This link is the driven half of a small walking robot's thigh. Two servos face it from the same side, one at the hip and one at the knee, with parallel shafts 41 mm apart. Each turns it up to 40° from straight, with up to 0.15 N m when it is blocked.

Distances are from the plane of the servos' ears, along the shafts:
- walls around the servos come up to 12.5 mm;
- horn hubs, 7.2 mm across, run from 11.3 to 15 mm;
- horn arms, 13.5 to 15 mm, taper from 5.4 to 3.6 mm wide, with the tip centre 16 mm from the shaft. They may point any way;
- shafts end at 13.8 mm and have an M2 thread, 4 mm deep.

There must be no free play between horn and link, as it would shorten the robot's step. Lessons are indoors, and falls are common. 200 a year.

Walls reach 12.5 mm, so the link starts at 12.7 mm and ends at 16.3 mm: 3.6 mm thick, 11 mm wide and 52 mm long. Each horn lies in a pocket 2.3 mm deep, its arm pointing at the other horn. The pockets end 5.1 mm apart, so both arms fit in a 41 mm link.

Torque passes between hub and tip: 0.15 N m / 16 mm = 9.4 N. Crush ribs beside the hub and the tip take up the 0.15 mm of play a side that lets the horn go in.

Under each horn 1.3 mm of floor remains. An M2 × 6 screw through it holds 3.5 mm of the shaft's thread. Counting only that floor, at its bevelled width of 9.8 mm, bending gives 150 N mm / 21 mm³ = 7 MPa.

PLA, printed solid on the outer face, puts the layers in the plane of that bending and leaves the pockets open upward, free of supports.

The part in OpenSCAD (millimetres):

```openscad
// Inner link. Lies on its outer face, the two horn pockets upward; the upper pivot is the origin.

$fn = 96;

SHAFT_SCREW_SEAT = 16.3;  // an M2 x 6 ends 0.5 over the floor of the shaft's thread
HORN_HUB_D = 7.2;
HORN_TOP = 15;
HORN_T = 1.5;
HORN_ROOT_W = 5.4;
HORN_TIP_W = 3.6;
HORN_REACH = 16;  // to the centre of the tip
HORN_PLAY = 0.15;
LEAD_IN = 0.4;
GRIP = 0.04;  // by which a pair of crush ribs is tight on the horn
RIB_R = 0.6;  // crush ribs take up the play of the horns' pockets
RIB_RAMP = 0.7;
M2_CLEAR = 2.2;
THIGH = 41;
LINK_W = 11;
LINK_EDGE = 0.6;
INNER_LINK_Y = [12.7, SHAFT_SCREW_SEAT];  // from the servos' ears

thick = INNER_LINK_Y[1] - INNER_LINK_Y[0];
pocket_floor = INNER_LINK_Y[1] - HORN_TOP;
eps = 0.01;


// A round rib that stands on the pocket's floor, with a ramp at its top.
module crush_rib(length, play) {
    foot = RIB_R - play - 0.1;
    rotate_extrude()
        polygon([
            [0, -eps], [RIB_R, -eps], [RIB_R, length - RIB_RAMP],
            [foot, length], [0, length]
        ]);
}

// Hub and arm of a horn; the arm lies along x.
module horn_outline(play = 0) {
    root = HORN_ROOT_W / 2 + play;
    tip = HORN_TIP_W / 2 + play;
    polygon([[0, -root], [HORN_REACH, -tip], [HORN_REACH, tip], [0, root]]);
    circle(HORN_HUB_D / 2 + play);
    translate([HORN_REACH, 0])
        circle(tip);
}

// The seat of a horn, open upward, with a lead-in round the hub and crush ribs on both sides of hub and tip.
module horn_pocket(depth) {
    hub_r = HORN_HUB_D / 2 + HORN_PLAY;
    difference() {
        union() {
            linear_extrude(depth + eps)
                horn_outline(HORN_PLAY);
            translate([0, 0, depth - LEAD_IN - eps])
                cylinder(h = LEAD_IN + 2 * eps, r1 = hub_r - eps, r2 = hub_r + LEAD_IN + eps);
        }
        for (side = [-1, 1], seat = [[0, HORN_HUB_D], [HORN_REACH, HORN_TIP_W]])
            translate([seat[0], side * (seat[1] / 2 + RIB_R - GRIP / 2), 0])
                crush_rib(HORN_T, HORN_PLAY);
    }
}

module link_body() {
    hull()
        for (x = [0, THIGH])
            translate([x, 0, 0]) {
                cylinder(h = LINK_EDGE, r1 = LINK_W / 2 - LINK_EDGE, r2 = LINK_W / 2);
                translate([0, 0, LINK_EDGE])
                    cylinder(h = thick - LINK_EDGE, d = LINK_W);
            }
}

difference() {
    link_body();
    for (end = [[0, 0], [THIGH, 180]])
        translate([end[0], 0, 0])
            rotate([0, 0, end[1]]) {
                translate([0, 0, pocket_floor])
                    horn_pocket(thick - pocket_floor);
                translate([0, 0, -eps])
                    cylinder(h = pocket_floor + 2 * eps, d = M2_CLEAR);
            }
}
```
